A robot's swinging frame is clamped round a 30 mm upright shaft. This piece closes the top of the joint and keeps the frame from climbing off if the clamp slips.

- Datum: the top face of the uppermost plate, which has a plain 30 mm bore.
- The shaft ends 4.5 mm below the datum, with a central M8 thread 18 mm deep.
- The screw must draw the plate down without bottoming the piece on the shaft.
- The screw is an M8 countersunk one, head 17.9 mm across, and must finish flush.
- An upward jolt of up to 500 N, besides the screw's tension.
- Indoors, with oil mist. 300 are needed a year.

The cap must press on the plate and stay clear of the shaft. A 40 mm flange overlaps the 30 mm bore by 5 mm all round. That ring has about 550 mm² of contact, so a 500 N jolt adds under 1 MPa.

A 29.8 mm spigot centres the cap in the bore. It is 4 mm long, which leaves 0.5 mm above the shaft's end, so all the screw's pull goes into the plate.

The flange is only 3 mm thick, less than the countersink needs. The spigot supplies the rest: the cone starts 18 mm wide at the top and runs 4.5 mm deep, into the spigot, where a 9 mm hole continues.

All the faces are round, so the piece is turned from free-cutting steel bar: spigot and hole first, then the countersink from the other side. The flange's upper edge has a 1 mm chamfer.

The part in CadQuery (millimetres):

```python
"""Shaft cap."""

import cadquery as cq

PIVOT_BORE = 30  # that of the plate
CAP_D = 40
CAP_T = 3

r = PIVOT_BORE / 2 - 0.1

# The (radius, z) outline of a turned piece.
half_section = [
    (4.5, -4),
    (r - 0.4, -4),
    (r, -3.6),
    (r, 0),
    (CAP_D / 2, 0),
    (CAP_D / 2, CAP_T - 1),
    (CAP_D / 2 - 1, CAP_T),
    (9, CAP_T),
    (4.5, CAP_T - 4.5),
]

cap = cq.Workplane("XZ").polyline(half_section).close().revolve(360, (0, 0, 0), (0, 1, 0))

result = cap
```
